Leads pass from a round arm tube up into a flat-bottomed electronics case, and water must not follow them. Design the seal between the two.

Measure from the tube's axis. The tube is 36 mm in diameter, and the case's flat underside is fixed 21 mm above the axis, so the gap is 3 mm at the crest and widens to both sides. Tube and case each have a slot, 28 mm along the tube and 14 mm across with 5 mm corners, exactly above one another. The leads fill much of it, with 0.9 mm left at each side of them and more at the ends, and may not be pinched. The case is strapped down on the tube by its own end walls, which set the gap; the straps have force to spare for a soft seal.

It meets rain, hose water, farm chemicals and 0 to 40 °C, and should stay with the case when that is lifted off for repair. We use 4,000 a year.

An ordinary flat gasket can't work, because the gap grows from 3 mm at the crest to 6.8 mm at 11 mm beside it. The seal is therefore a frame with a flat top and a hollow underside that follows the tube.

When free, it leaves the full 28 × 14 mm slot open for the leads and is 4 mm wide all round, 36 × 22 mm outside. I make it 0.4 mm too high against the case and 0.4 mm too tight on the tube. At the crest it is 3.8 mm thick when free and is squeezed by a fifth. At the outer edges the squeeze is still about an eighth, so there is no place without pressure. Rubber keeps its volume, so the squeezed frame bulges into the slot, by about 0.5 mm at each end and 0.3 mm at each side. The room beside the leads is enough for that.

EPDM suits water and weather outdoors, and most sprays that are mixed with water. Oils and petroleum solvents, which some farm chemicals contain, make it swell, so splashes of those must be washed off soon and a swollen seal replaced. The frame is pressed from a charge of rubber in a simple mould that parts on the flat face. That face is glued to the case, so the seal comes away with it.

The model, in CadQuery:

```python
"""Case seal."""

import cadquery as cq

DRAFT = 1
TUBE_D = 36
CASE_SKIRT = 11
CASE_FLOOR = 21
LEAD_SLOT = (28, 14)
CASE_SEAL_W, CASE_SEAL_SQUEEZE = 4, 0.4  # round the slot, between tube and case; squeezed so much from each side


def slab(w, h, z0, z1, r, draft=DRAFT):
    """A block, w x h at z0, that narrows toward z1 by its draft."""
    outline = cq.Sketch().rect(w, h).vertices().fillet(r)
    return cq.Workplane("XY", origin=(0, 0, z0)).placeSketch(outline).extrude(z1 - z0, taper=draft)


def tube_seat(extra=0):
    return cq.Workplane("YZ").circle(TUBE_D / 2 + extra).extrude(100, both=True)


def make_case_seal():
    """A frame round the leads' slot: flat under the case, hollow on the tube."""
    top = CASE_FLOOR + CASE_SEAL_SQUEEZE
    w, h = (size + 2 * CASE_SEAL_W for size in LEAD_SLOT)
    return (
        slab(w, h, top, CASE_SKIRT, r=5 + CASE_SEAL_W)
        .cut(tube_seat(-CASE_SEAL_SQUEEZE))
        .cut(slab(*LEAD_SLOT, top, CASE_SKIRT, r=5, draft=-DRAFT))
    )


result = make_case_seal()
```
